Each return spring of an air actuator is held captive as a cartridge, and this part guides its piston end. The spring is 15.4 mm inside and 19.2 mm outside, and pushes with up to 118 N. The piston offers a post, 12.3 mm at its foot and 9 mm high, which tapers by 2 degrees a side. Neighbouring cartridges stand 19.9 mm apart.

A 3 mm pin with a 5.2 mm head comes from a seat at the far end and must hold this part against 72 N. Measured from the seat's base, the underside of the head is at 27.2 mm, the cartridge must measure 47.3 mm when loose, and it shortens to 29.2 mm in use; the seat itself is 5.3 mm high. As the cartridge shortens, the pin's head runs into the post, which is hollow down to its foot and at least 6.6 mm wide inside. Half a million strokes are expected, and 60,000 pieces a year.

The loose length fixes the depth: 47.3 - 27.2 = 20.1 mm from the base to the face that the pin's head pulls on. With a 1.6 mm floor the sleeve is 21.7 mm high. Fully compressed, 29.2 - 21.7 - 5.3 = 2.2 mm remains to the seat.

It is a flanged cup moulded in PA6-GF30, since the floor stays under load whenever the cartridge is loose. The head bears on a ring between 3.3 and 5.2 mm, where 72 N gives about 6 MPa.

The outside starts at 15.1 mm, just inside the spring, and guides it over 20 mm so that it bows less. The bore is 12.5 mm behind its lead-in, and plugs onto the post. Both walls taper by 2 degrees, which keeps the wall even at about 1.3 mm and lets it leave the mould. The 18.8 mm flange carries the spring and clears its neighbours.

The part in FreeCAD (millimetres):

```python
"""Spring sleeve. Its flange rests on the piston at z = 0, and z points towards the seat at the far end."""

import FreeCAD as App
import Part
from FreeCAD import Vector
from math import radians, tan

POST_D = 12.3
POST_PLAY = 0.2
SEAT_FLANGE_D, SEAT_FLANGE_T, SEAT_EDGE = 18.8, 1, 0.4
GUIDE_D, GUIDE_BORE, GUIDE_FLOOR, GUIDE_DRAFT, GUIDE_LEAD = 15.1, POST_D + POST_PLAY, 1.6, 2, 0.6
SLEEVE_H = 21.7
SLEEVE_HOLE = 3.3


def slope(angle):
    return tan(radians(angle))


def turned(points):
    """A solid of revolution about z from (radius, z) corners."""
    corners = [Vector(r, 0, z) for r, z in points]
    face = Part.Face(Part.makePolygon(corners + corners[:1]))
    return face.revolve(Vector(0, 0, 0), Vector(0, 0, 1), 360)


height = SLEEVE_H
hole = SLEEVE_HOLE

lean = slope(GUIDE_DRAFT)
floor = height - GUIDE_FLOOR
top_r = GUIDE_D / 2 - (height - SEAT_FLANGE_T) * lean
floor_r = GUIDE_BORE / 2 - floor * lean
cup = turned([(GUIDE_BORE / 2 + GUIDE_LEAD, 0), (SEAT_FLANGE_D / 2, 0), (SEAT_FLANGE_D / 2, SEAT_FLANGE_T), (GUIDE_D / 2, SEAT_FLANGE_T),
              (top_r, height), (hole / 2, height), (hole / 2, floor),
              (floor_r, floor), (GUIDE_BORE / 2 - GUIDE_LEAD * lean, GUIDE_LEAD)])

# flange rim, inner corner at the floor, outer rim at the seat end
rims = [(SEAT_FLANGE_D / 2, 0), (floor_r, floor), (top_r, height)]
edges = [e for e in cup.Edges if isinstance(e.Curve, Part.Circle)
         and any(abs(e.Curve.Radius - r) < 1e-4 and abs(e.Curve.Center.z - z) < 1e-4 for r, z in rims)]
guide = cup.makeFillet(SEAT_EDGE, edges)

result = guide
Part.show(result)
```
